We need a carrier for the battery of a small indoor tracked robot, 1,000 a year. The pack is 68 mm across the robot, 56 mm along it and 19 mm high, and weighs 145 g. A 12 mm hook-and-loop strap, 1 mm thick, holds it down and runs fore and aft round pack and carrier.

The carrier hangs between two side plates whose inner faces are 130 mm apart. Take the pack's centre as datum: each plate has two M3 clearance holes, 9 and 22 mm in front of it and 3 mm below it, and the screws come from outside.

Nothing may hang more than 13 mm below the screws' axes, because wheel nuts sit there. The robot bumps into walls, so the pack must not slide sideways out of its strap at 5 g. Let air reach the cells. Dealers change the pack by hand.

The pack needs a floor, two ends to stop it and a thread at each side plate. One folded blank of 1.5 mm 5052 gives all three, cut by laser, tumbled and bent, with no tooling.

Two arms, 31 mm wide, reach the side plates and turn up into 14 mm flanges. M3 clinch nuts go there, since the screws come from outside. They sit 8 mm above the underside, so tray and 1 mm strap hang 9 mm below the screws, inside the 13 allowed.

Two bent stops stand 70 mm apart and leave the pack 1 mm at each end. At 5 g the pack pushes with 0.145 × 9.81 × 5 = 7 N. The stops begin 1 mm behind the pack's centre, so it bears on their front corners. With only 9.5 mm of a stop's 20 mm width counted, a push at its top, 9.5 mm up, gives 7 × 9.5 / (9.5 × 1.5² / 6) = 19 MPa, and 5052-H32 bears 160 MPa before it yields.

The strap passes two slots of 12.3 × 2 mm at the pack's front and rear edges. Two windows of 18 × 46 mm let air to the cells, and one in each arm saves weight.

As the laser leaves them, the cut edges can cut dealers' hands, the strap and the pack's sleeve, so the blank is tumbled before it is bent, which blunts them. The program draws them square.

The part in build123d (millimetres):

```python
"""Battery tray. Two arms carry it between the side plates, and two bent stops keep the pack from sliding out of its strap.

The origin is the robot's, not the pack's: the pack's centre lies at (0, -54, 46), the front is toward -y, and z is up."""

from math import atan2, cos, degrees, radians, sin
from build123d import *

SIDES = (1, -1)  # left, right
COVER_T = 1.5  # the blank is tumbled before it is bent; the edges are drawn square
CLINCH_HOLE = 4.2
INNER_X = 65
TRAY_Z, TRAY_Y, TRAY_ARMS_REAR, TRAY_H, TRAY_SCREWS = 35, (-87, -21), -56, 14, [(-76, 43), (-63, 43)]
STOP_X, STOP_Y, STOP_H = 35, (-53, -33), 11  # inner faces of the pack's end stops
BATTERY, STRAP_W, STRAP_T = (68, 56, 19), 12, 1  # three 18650 cells side by side


def polar(r, angle, centre=(0, 0)):
    return centre[0] + r * cos(radians(angle)), centre[1] + r * sin(radians(angle))


def heading(a, b):
    return degrees(atan2(b[1] - a[1], b[0] - a[0]))


def side(x):
    """The plane at x, drawn in (y, z)."""
    return Plane.YZ.offset(x)


def front(y):
    """The plane at y, drawn in (x, z)."""
    return Plane.XZ.offset(-y)


def level(z):
    return Plane.XY.offset(z)


def outline(plane, corners):
    """A polygon of (u, v) or (u, v, radius) corners."""
    points = [c[:2] for c in corners]
    if sum(a[0] * b[1] - a[1] * b[0] for a, b in zip(points, points[1:] + points[:1])) < 0:
        points.reverse()
    with BuildSketch(plane) as sketch:
        Polygon(*points, align=None)
        for u, v, r in (c for c in corners if len(c) > 2):
            fillet(sketch.vertices().sort_by_distance((u, v, 0))[0], r)
    return sketch.sketch


def mirrored(corners):
    """The corners of a half outline, followed by their mirror image."""
    return corners + [(-c[0], *c[1:]) for c in reversed(corners)]


def box(plane, u0, v0, u1, v1, *radius):
    return outline(plane, [(u, v, *radius) for u, v in ((u0, v0), (u1, v0), (u1, v1), (u0, v1))])


def strip(plane, points, t):
    """The section of a bent sheet: points run along one face, and the metal lies t to their left."""
    ways = [heading(a, b) for a, b in zip(points, points[1:])]
    near, far = [], []
    for point, before, after in zip(points, ways[:1] + ways, ways + ways[-1:]):
        turn = (after - before + 180) % 360 - 180
        radii = [(), ()] if abs(turn) < 1e-6 else [(2 * abs(t),), (abs(t),)][::1 if turn * t > 0 else -1]
        near.append((*point, *radii[0]))
        far.append((*polar(t / cos(radians(turn / 2)), before + turn / 2 + 90, point), *radii[1]))
    return outline(plane, near + far[::-1])


def circles(plane, points, d):
    with BuildSketch(plane) as sketch:
        with Locations(*points):
            Circle(d / 2)
    return sketch.sketch


CUT = dict(both=True, mode=Mode.SUBTRACT)
TRAY_MIDDLE = sum(TRAY_Y) / 2

floor, half = level(TRAY_Z), STOP_X - COVER_T - 1
with BuildPart() as tray:
    extrude(outline(floor, mirrored([(half, TRAY_Y[0]), (half, TRAY_Y[1], 2)])), COVER_T)
    for x, (y0, y1), h in ((INNER_X, (TRAY_Y[0], TRAY_ARMS_REAR), TRAY_H), (STOP_X + COVER_T, STOP_Y, STOP_H)):
        extrude(strip(front(y1), [(-x, TRAY_Z + h), (-x, TRAY_Z), (x, TRAY_Z), (x, TRAY_Z + h)], COVER_T), y1 - y0)
    extrude(circles(side(0), TRAY_SCREWS, CLINCH_HOLE), INNER_X, **CUT)
    for s in SIDES:
        y = TRAY_MIDDLE + s * BATTERY[1] / 2
        extrude(box(floor, -STRAP_W / 2 - 0.15, y, STRAP_W / 2 + 0.15, y + s * 2 * STRAP_T), COVER_T, **CUT)  # slot for the strap
        extrude(box(floor, s * 8, TRAY_MIDDLE - 23, s * 26, TRAY_MIDDLE + 23, 4), COVER_T, **CUT)  # air way
        extrude(box(floor, s * 36, TRAY_Y[0] + 8, s * 56, TRAY_ARMS_REAR - 8, 4), COVER_T, **CUT)

result = tray.part
```
